A light box rides in and out of a cabinet on two ball slides, and each slide needs a support on the steel floor. The same piece must serve left and right, 600 a year. Take x along the slide from midway between its fixing screws, and z from the floor. The slide is 35 mm high, centred at z = 45.8, and fixed by M4 screws at x = ±96. Its back face is the mounting plane. Behind that plane there are 21.9 mm to the next wall. A 6 mm cord crosses underneath at x = 60 or -60, z = 13, and sways along x as the box moves. Fully out and pressed at a front corner, the box puts 39 N on one slide 275 mm in front of the middle, 13 mm inside the mounting plane. That presses the front screw down with 75 N and lifts the rear one with 36 N.

An angle does this: a wall for the slide and feet turned outwards for spot welds. I laser it from 1.52 mm DC01 and bend all the feet in one stroke, then coat it with the cabinet.

The wall is 230 mm long and 63.3 mm high, level with the slide's top edge. Pressed M4 nuts at x = ±96 take the screws. The feet reach 16 mm, inside the 21.9 mm of room.

Two arches, 50 mm wide and 25 high at x = ±60, let the cord pass and sway. Because they are symmetrical, the piece turned round fits the other side. They leave feet of 30, 70 and 30 mm.

If one 30 mm end foot took the front screw's load alone, the bending stress would be 75 x 13.9 / (30 x 1.52² / 6) = 90 MPa, below the steel's yield of at least 140 MPa.

The part in OpenSCAD (millimetres):

```openscad
// Slide bracket. Its wall stands on y = 0, the feet point to +y; the cord passes between them.

$fn = 96;

FOOT_H = 12;
T = 1.21;        // sheet of chassis
COVER_T = 1.52;  // sheet of covers; every bend has one thickness inside
FLOOR = FOOT_H + T;
SLIDE_H = 35;
SLIDE_Z = 59;
CABINET_RAIL_HOLES = [37, 229];
RAIL_SEAT_L = 230;
ARCH_W = 50;
ARCH_H = 25;
ARCH_PITCH = 120;
WELD_FOOT = 16;
CLINCH_NUT_M4 = 5.4;  // the hole that it is pressed into

holes = (CABINET_RAIL_HOLES[1] - CABINET_RAIL_HOLES[0]) / 2;
eps = 0.01;

// Rectangle from the origin with its corner at the origin rounded.
module rounded_corner(size, r) {
    hull() {
        translate([r, r]) circle(r);
        translate([r, 0]) square([size[0] - r, size[1]]);
        translate([0, r]) square([size[0], size[1] - r]);
    }
}

// Angle of sheet along x, centred, with its outer faces on y = 0 and z = 0.
module fold(length, foot, height, t = T) {
    rotate([90, 0, 90])
        linear_extrude(length, center = true)
            difference() {
                rounded_corner([foot, height], 2 * t);
                translate([t, t]) rounded_corner([foot, height], t);
            }
}

module arch() {
    r = ARCH_H / 4;
    rotate([90, 0, 0])
        linear_extrude(2 * (WELD_FOOT + eps), center = true)
            offset(r = r)
                square([ARCH_W - 2 * r, 2 * ARCH_H - 2 * r], center = true);
}

module pierce(d, reach = 4) {
    rotate([90, 0, 0]) cylinder(d = d, h = 2 * reach, center = true);
}

module bracket() {
    difference() {
        fold(RAIL_SEAT_L, WELD_FOOT, SLIDE_Z + SLIDE_H / 2 - FLOOR, COVER_T);
        for (s = [-1, 1]) {
            translate([s * ARCH_PITCH / 2, 0, 0]) arch();
            translate([s * holes, 0, SLIDE_Z - FLOOR]) pierce(CLINCH_NUT_M4);
        }
    }
}

bracket();
```
